The wall holds a batch of paint above the screen of a vibrating sieve and lifts off by hand with the deck. Datum: the top face of the deck's flange, z = 0.

- It stands on a flat ring flange with a 559 mm bore and is welded to it. The inside must run flush with that bore.
- An 8 mm round wire is welded round the outside of its upper edge, and a lid gasket seals there.
- It holds 20 kg of product at 1.3 kg per litre, with room for splashing.
- At most 150 mm high, to keep the pouring height down.
- Shaken at 1,400 rpm, wiped clean daily, and must not rust or taint paint.
- 150 a year.

The batch sets the height. 20 kg is 15.4 litres, which stands 63 mm deep on 0.245 m². A wall 122 mm high leaves nearly as much again for splashing.

Strength hardly matters: 63 mm of paint presses with 0.8 kPa, which pulls a 1.5 mm wall with only 0.15 MPa. The thickness is there for handling and welding, and the flange and wire stiffen both edges. The wall weighs 2.5 kg, light enough to lift with the rest of the deck.

The material is stainless 304. A strip is laser cut, rolled to 559 mm inside and closed with one upright TIG seam. The wall is a plain cylinder without holes or folds, so there is nothing for paint to lodge in.

The model, in CadQuery:

```python
"""Deck wall."""

import cadquery as cq

ring_z = 695
ring_h = 40
ring_top = ring_z + ring_h
sheet_t = 1.5
deck_r = 281
deck_top = 878
deck_flange_t = 6
gasket_fitted = 2.8
mesh_ring_t = 6
mesh_t = 2
bore_r = deck_r - sheet_t
mesh_ring_z = ring_top + sheet_t + gasket_fitted
mesh_z = mesh_ring_z + mesh_ring_t
deck_flange_z = mesh_z + mesh_t + gasket_fitted
deck_z = deck_flange_z + deck_flange_t
inner_r = bore_r
outer_r = deck_r
h = deck_top - deck_z

result = cq.Workplane("XY").circle(outer_r).circle(inner_r).extrude(h)
```
